- Closes one side of a laboratory machine's welded base, and passes the cabinet's weight to two levelling feet.
- Base outside: 915 mm wide, 670 mm deep. Its top face is 110 mm above the floor.
- Front and rear rails, 50 mm square stainless tube with 2 mm wall, meet this rail at the corners.
- Two upright foot bosses, 21.9 mm across and 54 mm high, end level with the top face. They stand 65 and 605 mm from the base's front, 25 mm in from its side.
- Posts, 25 mm square, stand on top at 80 and 656 mm from the front. On the left side two rack uprights of 3 mm sheet stand there too, near 134 and 635 mm.
- Load: 350 kg. On an uneven floor two diagonal feet may carry it all: 350 × 9.81 / 2 = 1720 N each.
- Indoors, wiped down, occasional chemical drips.
- 40 a year.

The rail has to join two tubes at its corners and hold two feet upright. I use the same 50 × 50 × 2 mm tube in 304, which welds to its neighbours and needs no paint against drips. It is sawn and drilled, so there is no tooling.

Both ends are mitred at 45 degrees, 670 mm over the long side. The corner then closes without an open tube end to cap.

Each foot boss passes through a 22 mm hole in both the top and bottom walls. Welded at both, it is held 46 mm apart and can't tilt as it could in one 2 mm wall.

The rear post stands 51 mm behind its foot, so the rail bends there: 1720 N × 51 mm = 88 N·m. The drilled section has a modulus of about 3700 mm³, which gives 24 MPa. 304 yields near 200 MPa, so the holes need no reinforcement.

CAD program (build123d, mm):

```python
"""Base side rail.

The origin is the middle of the tube: 335 mm behind the base's front, 25 mm in from its side and 85 mm above the floor.
x runs along the rail and z points up; the long side, at -y, faces out of the base.
"""

from functools import cache
from build123d import *

ORIGIN, CUT = (0, 0, 0), Mode.SUBTRACT
ON_BASE = (Align.CENTER, Align.CENTER, Align.MIN)


def grid(xs, ys, zs):
    return [(x, y, z) for x in xs for y in ys for z in zs]


def pair(half, middle=0):
    return middle - half, middle + half


DEPTH = 670
BASE_TUBE, BASE_WALL, TUBE_CORNER = 50, 2, 3
FOOT_INSET = 65
BOSS_D = 22


def boss(d, zs, *places, mode=Mode.ADD):
    """A cylinder between two heights, on the z axis of each place."""
    with Locations(*[(place if isinstance(place, Location) else Pos(*place)) * Pos(0, 0, min(zs)) for place in places or [ORIGIN]]):
        Cylinder(d / 2, abs(zs[1] - zs[0]), align=ON_BASE, mode=mode)


def bore(d, zs, *places):
    boss(d, zs, *places, mode=CUT)


def outline(points, plane=Plane.XY):
    """A polygon; a third number rounds that corner."""
    with BuildSketch(plane) as sketch:
        corners = [point[:2] for point in points]
        area = sum(a[0] * b[1] - a[1] * b[0] for a, b in zip(corners, corners[1:] + corners[:1]))
        Polygon(*(corners if area > 0 else corners[::-1]), align=None)
        for u, v, radius in (point for point in points if len(point) > 2):
            fillet(sketch.vertices().sort_by_distance((u, v, 0))[0], radius)
    return sketch.sketch


def prism(points, span, plane=Plane.XY, mode=Mode.ADD):
    extrude(outline(points, plane.offset(span[0])), span[1] - span[0], dir=plane.z_dir, mode=mode)


def rectangle(us, vs, radius=None):
    return [(u, v, radius) if radius else (u, v) for u, v in ((us[0], vs[0]), (us[1], vs[0]), (us[1], vs[1]), (us[0], vs[1]))]


def box_tube(width, height, wall, span, plane=Plane.YZ):
    prism(rectangle(pair(width / 2), pair(height / 2), TUBE_CORNER), span, plane)
    prism(rectangle(pair(width / 2 - wall), pair(height / 2 - wall), TUBE_CORNER - wall), span, plane, CUT)


def mitred_rail(length):
    box_tube(BASE_TUBE, BASE_TUBE, BASE_WALL, pair(length / 2))
    half = BASE_TUBE / 2
    for end in (-1, 1):
        prism([(end * length / 2, -half), (end * length / 2, half), (end * (length / 2 - BASE_TUBE), half)], pair(half), mode=CUT)


def foot_holes():
    bore(BOSS_D, pair(BASE_TUBE / 2), *grid(pair(DEPTH / 2 - FOOT_INSET), [0], [0]))


@cache
def make_base_side_rail():
    with BuildPart() as rail:
        mitred_rail(DEPTH)
        foot_holes()
    return rail.part


result = make_base_side_rail()
```
